- Turning shell of a fan motor: holds the magnets, closes their magnetic circuit and drives the wheel with 1.5 Nm at 1,900 rpm.
- Datum: the floor's outer face, z 0, open towards plus.
- Eight ferrite magnets, 0.4 T, are glued in: R42.8 to R49.95, 42° each, z 17.5 to 61.5. Air gap 0.8 mm.
- Hub: zinc, cast through the floor round a 12 mm shaft; at most 46 mm across.
- Wheel: 1.5 mm plate with a 110 mm bore, seated at z 66.5 from below. M4 screws at R66, every 60°, the first 4° off. Wheel and cup must stay centred within 0.05 mm.
- Fixed parts: coils down to z 11; a ring of R49.4 down to z 64.5; fins above z 74.
- Condensation; the floor may face down.
- One a fan, 20,000 fans yearly.

The wall must carry flux, so it has to be steel. The field in the gap is 0.4 / (1 + 1.05 x 0.8 / 7.15) = 0.36 T. Half a magnet spans 15.7 mm, so a 4 mm wall runs at 0.36 x 15.7 / 4 = 1.4 T. At 3 mm it would reach 1.9 T and saturate.

DC01 draws well, and the cup is drawn in one piece with a 100 mm bore and a flange 146 mm across. The inside corner has a radius of 8 mm. The mouth flares with 9 mm, which clears the fixed ring.

Drawing alone does not centre the wheel within 0.05 mm. A spigot of 109.96 mm and the flange's seat are therefore turned, which leaves the flange 3.7 mm thick for the M4 threads.

Zinc fills a 19 mm centre hole and four 5 mm holes round it, which key the hub against turning. Four 4 mm holes at R38 drain the floor. Paint protects all but spigot, seat and threads.

The model, in OpenSCAD:

```openscad
// Rotor cup.

$fn = 180;
eps = 0.01;

BACK_Z = 142;  // the back plate's outer face
DISH_DEPTH = 18;
FLANGE_Z = 160;
CUP_R = 50;
CUP_T = 4;
CUP_Z = -102.5;
CUP_FLANGE_R = 73;
CUP_CORNER = 8;
CUP_BEND = 5;
PILOT_D = 109.96;
FACING = 0.3;
CUP_H = BACK_Z - DISH_DEPTH + CUP_T - FACING - FLANGE_Z - CUP_Z;
CUP_HOLE = 19;
KEYS = 4;
KEY_R = 18;
KEY_D = 5;
BOLTS = 6;
BOLT_R = 66;
BOLT_D = 4;
BOLT_INDEX = 4;  // degrees that one screw stands off its pitch, so that the wheel only goes on as it was balanced
DRAINS = 4;
DRAIN_R = 38;
DRAIN_D = 4;

WHEEL_SCREWS = [for (k = [0 : BOLTS - 1]) polar(BOLT_R, 360 / BOLTS * k + (k == 0 ? BOLT_INDEX : 0))];
KEY_HOLES = [for (k = [0 : KEYS - 1]) polar(KEY_R, 360 / KEYS * k)];
DRAIN_HOLES = [for (k = [0 : DRAINS - 1]) polar(DRAIN_R, 360 / DRAINS * (k + 0.5))];

function polar(r, angle) = [r * cos(angle), r * sin(angle)];

function arc(centre, r, from, to, steps = 24) =
    [for (i = [0 : steps]) centre + polar(r, from + (to - from) * i / steps)];

// Half section of the drawn sheet, as (r, z)
module drawn_shell() {
    corner = [CUP_R - CUP_CORNER, CUP_T + CUP_CORNER];
    bend = [CUP_R + CUP_T + CUP_BEND, CUP_H - CUP_T - CUP_BEND];
    polygon(concat(
        [[0, CUP_T]],
        arc(corner, CUP_CORNER, -90, 0),
        arc(bend, CUP_BEND + CUP_T, 180, 90),
        [[CUP_FLANGE_R, CUP_H], [CUP_FLANGE_R, CUP_H - CUP_T]],
        arc(bend, CUP_BEND, 90, 180),
        arc(corner, CUP_CORNER + CUP_T, 0, -90),
        [[0, 0]]
    ));
}

module holes(places, d) {
    for (p = places)
        translate([p[0], p[1], -1])
            cylinder(d = d, h = CUP_H + 2);
}

difference() {
    rotate_extrude()
        difference() {
            drawn_shell();
            // pilot and flange facing
            translate([PILOT_D / 2, -eps])
                square([CUP_FLANGE_R + 1 - PILOT_D / 2, CUP_H - CUP_T + FACING + eps]);
        }
    holes([[0, 0]], CUP_HOLE);
    holes(DRAIN_HOLES, DRAIN_D);
    holes(KEY_HOLES, KEY_D);
    holes(WHEEL_SCREWS, BOLT_D);
}
```
